A solenoid's circuit board stands upright beside the coil, and the user's plug pushes against it. This part supports the board and holds the cover over it. Depths count outward from the coil's side, heights from the middle of the bobbin's tongue.

- Tongue: PBT with 30% glass, 5.8 x 1.6 mm, reaching 2.5 mm out. It carries this part.
- Coil pins: 0.8 mm wire, 1.1 mm with the winding's ends wrapped round it. They rise from the tongue 1.7 mm to either side, turn outward at 2.5 mm and pass through the board.
- Board: 7.5 x 16.8 mm, its back at 3.4 mm deep and its middle 3.9 mm up. Plug pins stick out 1.2 mm behind it, 2.75 mm below the tongue's middle and 1.1 mm to either side.
- Cover: pushed on from outside, 7.8 x 17.2 mm inside, centred on the board. Each side has windows from 1.6 to 2.8 mm deep and 2.2 mm high, at -1.5 and 8.5 mm.
- 200,000 are needed each year.

Pushing in the plug loads the board from the front, so the board needs a firm seat behind it that leaves its solder joints free. The holder is a block of 7.7 x 17.1 mm, 3.4 mm deep, with two hollows in its front. They are 2.2 mm deep, and the lower one clears the plug pins' tails by 1 mm. The rim left at each side is about 1 mm wide and carries the board's edges.

It is moulded in PBT with 30% glass, the bobbin's own material, so the two can be welded where the tongue enters its slot.

Two slots, 1.3 mm wide, run up from the tongue. The holder can therefore slide on over the bent coil pins, with 0.1 mm a side round the wrapped wire.

Four barbs stand 0.4 mm out from the sides. Each slopes toward the front, so that the cover rides over it, and is square behind, where the edge of the cover's window catches. Two slides in the mould form these square backs.

The part in CadQuery (millimetres):

```python
"""Board holder. X is the depth from the coil's side; the middle of the bobbin's tongue lies at Z = 15."""

import cadquery as cq

DRAFT = 0.6
PILOT_W = 10
PILOT_Z = (0.7, 11.8)
CAN_TOP = 29
CAN_T = 0.4
POLE_TOP = CAN_TOP - CAN_T
BOBBIN_T = 0.8
FLUX_T = 1.2
BOBBIN_Z, COIL_Z = PILOT_Z[1] + 2 * FLUX_T, (15.8, POLE_TOP - BOBBIN_T)
TONGUE_W = 5.8
WIRE_D = 0.8
LEAD_Y = 1.7
LEAD_Z = 17.5
HOOD_Z = (9.2, 28.6)
HOOD_T = 1.1
HOOD_MID, HOOD_H = sum(HOOD_Z) / 2, HOOD_Z[1] - HOOD_Z[0]
HOLDER_L = 3.4
BARB_Z = (13.5, 23.5)
BARB_X = 1.6


def window(u0, u1, v0, v1, radius=0.5):
    corners = [(u0, v0), (u1, v0), (u1, v1), (u0, v1), (u0, v0)]
    return cq.Sketch().polygon(corners).vertices().fillet(radius)


side, high = PILOT_W / 2 - HOOD_T - 0.05, HOOD_H / 2 - HOOD_T - 0.05
holder = (
    cq.Workplane("YZ")
    .placeSketch(window(-side, side, HOOD_MID - high, HOOD_MID + high))
    .extrude(HOLDER_L, taper=DRAFT)
)

# room for the solder joints
room = (
    cq.Workplane("YZ", origin=(HOLDER_L, 0, 0))
    .placeSketch(
        window(1 - side, side - 1, COIL_Z[0] + 0.8, HOOD_MID + high - 1.8),
        window(1 - side, side - 1, HOOD_MID - high + 1, BOBBIN_Z + 0.5),
    )
    .extrude(1.2 - HOLDER_L, taper=1)
)
tongue = (
    cq.Workplane("YZ")
    .center(0, (BOBBIN_Z + COIL_Z[0]) / 2)
    .rect(TONGUE_W, COIL_Z[0] - BOBBIN_Z)
    .extrude(HOLDER_L)
)
leads = (
    cq.Workplane("YZ")
    .pushPoints([(y, (COIL_Z[0] + LEAD_Z) / 2) for y in (-LEAD_Y, LEAD_Y)])
    .slot2D(LEAD_Z - COIL_Z[0] + WIRE_D + 0.5, WIRE_D + 0.5, 90)
    .extrude(HOLDER_L)
)
notch = cq.Workplane("XY", origin=(HOLDER_L, 0, HOOD_MID + high)).box(4.4, 3, 1.6)
holder = holder.cut(room).cut(tongue).cut(leads).cut(notch)

for z in BARB_Z:
    barb = (
        cq.Workplane("XY", origin=(0, 0, z))
        .polyline([
            (BARB_X, side - 0.1),
            (BARB_X + 1.2, side - 0.1),
            (BARB_X + 0.2, side + 0.4),
            (BARB_X, side + 0.4),
        ])
        .close()
        .extrude(1, both=True)
    )
    holder = holder.union(barb).union(barb.mirror("XZ"))

result = holder
```
